- 100 a year, for the front left edge of a robot's thermoformed cover.
- It presses a sponge seal evenly when the cover is closed, and stiffens the cover's thin edge.
- Sizes in mm, as depth inward from the outer skin and height over the middle of the seam gap.
- Cover wall: 3 thick, edge at about +0.6, inside straight for about 11 upward.
- Seal below: 5.4 wide in a groove from depth 5.5 to 11.5; its free top is at +3 and must be pressed down to +0.6.
- A dam on the lower shell begins at depth 13.5 and rises to +6; keep sideways play to it.
- Runs from x 180 ahead of the axle, where the next length begins, round the corner to the window opening 76 left of the middle.
- Load: the sponge's upward push. Outdoor air, splash water.

What matters here is one flat face at +0.6, held true along a curved edge. The piece is sintered from PA12, which takes the double curve without a mould.

The flat reaches from the wall to depth 11.5, so it covers the whole groove and stays 2 mm short of the dam. That play lets the cover go on although formed shells vary.

The sponge pushes up on a ledge that is held only at the wall. Its section is therefore a wedge: 3 mm thick at the tip, growing toward a leg that climbs 8 mm up the inside. The leg gives the adhesive its area and stays within the straight part of the wall. At its top it is only about 1.4 mm thick, where little load is left.

A gap of 0.08 mm to the wall is left for adhesive. So no screws need pierce the cover's edge. The gap is only nominal: sintering alone varies by about 0.3%, or 0.7 mm over the piece's length of 225. So the adhesive must be one that fills gaps of 1 mm, the wall must be clamped to the leg while it sets, and a rear end that comes out too long must be filed to meet the next length.

CAD program (CadQuery, mm):

```python
"""Left nose cover flange, drawn where it sits in the robot: x = 0 on the axle, y = 0 in the middle, z = 0 on the ground; x points ahead, y left, z up.
The middle of the seam gap lies at z = 196 here, and rises to 196.7 at the rear end."""

import cadquery as cq

WHEEL_Y = 288
WALL = 3  # formed from 4 mm sheet
TOP_Z = 296
NOSE_FLOOR_Z = 144
SEAM_GAP = 1.2
LEDGE_W, LEDGE_T, LEDGE_LEG, FLANGE_SPLIT, BOND = 11.5, 3, 8, 180, 0.08
SEAM = [(412, 0, 196), (411, 55, 196), (404, 134, 196), (389, 193, 196), (362, 227, 196), (300, 231, 196), (225, 229, 196), (152, 225, 197), (100, 215, 210),
        (55, 202, 225), (10, 195, 234), (-30, 195, 235), (-110, 195, 238), (-150, 195, 239), (-232, 190, 240), (-234, 150, 240), (-234, 70, 240), (-234, 0, 240)]
# The shoulder of the cover and the chine of the tub at each station, with the run of their rounding
COVER = [
    ((409.5, 0, 233), 3),
    ((408.5, 55, 232), 3),
    ((401, 132, 214), 6),
    ((386, 190, 217), 4),
    ((358, 222, 223), 3),
    ((300, 226, 225), 3),
    ((225, 224, 227), 3),
    ((152, 221, 230), 3),
    ((100, 211, 237), 3),
    ((55, 200, 243), 3),
    ((10, 193, 249), 3),
    ((-30, 193, 249), 3),
    ((-110, 193, 249), 3),
    ((-150, 193, 249), 3),
    ((-230, 188, 254), 3),
    ((-232, 148, 254), 4),
    ((-232, 70, 254), 4),
    ((-232, 0, 254), 4)]
TUB = [
    ((407, 0, 169), 5),
    ((405, 55, 169), 5),
    ((393, 129, 162), 5),
    ((378, 185, 155), 5),
    ((354, 216, 154), 5),
    ((298, 220, 154), 5),
    ((225, 219, 154), 5),
    ((158, 216, 154), 5),
    ((104, 208, 173), 5),
    ((56, 196, 186), 5),
    ((10, 190, 186), 5),
    ((-30, 190, 186), 5),
    ((-110, 190, 186), 5),
    ((-150, 190, 186), 5),
    ((-225, 184, 186), 5),
    ((-227, 146, 186), 5),
    ((-227, 70, 186), 5),
    ((-227, 0, 186), 5)]
WINDOW_X = 412
WINDOW_HALF = 74
WINDOW_GAP = 2


def toward(a, b, run):
    return a + (b - a).normalized() * run


def both_sides(half):
    """The stations all round, from those of the left half."""
    return half + [[cq.Vector(p.x, -p.y, p.z) for p in rib] for rib in half[-2:0:-1]]


def wall_net(corners, up):
    """For each station the straight wall from the seam to the first corner. up: 1 for the cover, -1 for the tub."""
    half = []
    for seam, (corner, r1) in zip(SEAM, corners):
        rim, p = cq.Vector(*seam) + cq.Vector(0, 0, up * SEAM_GAP / 2), cq.Vector(*corner)
        a = toward(p, rim, r1)
        half.append([rim, (rim + a) * 0.5, a, p])
    return both_sides(half)


def mitre(a, b):
    return (a + b) * (1 / (1 + a.dot(b)))


def moved_in(net, depth, up):
    """The two ends of the straight wall at each station, depth inside the skin; the rim keeps its height."""
    count = len(net)

    def normal(j, i):  # halfway between two stations
        a, b = net[j % count], net[(j + 1) % count]
        across = a[i + 1] + b[i + 1] - a[max(i - 1, 0)] - b[max(i - 1, 0)]
        return ((b[i] - a[i]).cross(across) * up).normalized()

    def outward(j, i):  # a control point moves further than the skin, since the curve passes inside it
        way = mitre(normal(j - 1, i), normal(j, i))
        return way * (1 / way.Length ** 0.25)

    out = []
    for j, rib in enumerate(net):
        rim_way, end_way = outward(j, 0), outward(j, 2)
        down = rib[1] - rib[0]
        rim_way = rim_way - down * (rim_way.z / down.z)
        out.append((rib[0] - rim_way * depth, rib[2] - end_way * depth))
    return out


def at_seam(depth, rise):
    """A line round the body, by its control points: depth inside the skin, rise over the middle of the seam's gap."""
    net = wall_net(TUB, -1)
    lift = cq.Vector(0, 0, SEAM_GAP / 2 + rise)
    return [a[0] + (b[0] - a[0]) * (depth / WALL) + lift for a, b in zip(net, moved_in(net, WALL, -1))]


def at_wall(run, depth=WALL + BOND):
    """The same on the inside of the cover, run from its edge, or as far as the wall is straight."""
    return [toward(rim, end, min(run, (end - rim).Length)) for rim, end in moved_in(wall_net(COVER, 1), depth, 1)]


def span(line, j):
    """The curve of a line at station j; the curves meet without a kink."""
    before, here, after = (line[k % len(line)] for k in (j - 1, j, j + 1))
    return cq.Edge.makeBezier([(before + here) * 0.5, here, (here + after) * 0.5])


def seam_ring(lines):
    """A closed section, swept round the seam."""
    faces = [
        cq.Face.makeRuledSurface(span(a, j), span(b, j))
        for j in range(len(lines[0]))
        for a, b in zip(lines, lines[1:] + lines[:1])
    ]
    return cq.Solid.makeSolid(cq.Shell.makeShell(faces))


# All round, inside the edge of the cover
edge = SEAM_GAP / 2
ring = seam_ring([
    at_wall(0),
    at_seam(LEDGE_W, edge),
    at_seam(LEDGE_W, edge + LEDGE_T),
    at_wall(LEDGE_LEG, WALL + 1.5),
    at_wall(LEDGE_LEG),
])

# The length on the left of the nose, from the window to the split
rear, inner = FLANGE_SPLIT + BOND / 2, WINDOW_HALF + WINDOW_GAP
nose = cq.Workplane("XY", origin=(rear, inner, NOSE_FLOOR_Z)).box(
    WINDOW_X + 10 - rear, WHEEL_Y - inner, TOP_Z - NOSE_FLOOR_Z, centered=False
)

result = cq.Workplane(obj=ring).intersect(nose)
```
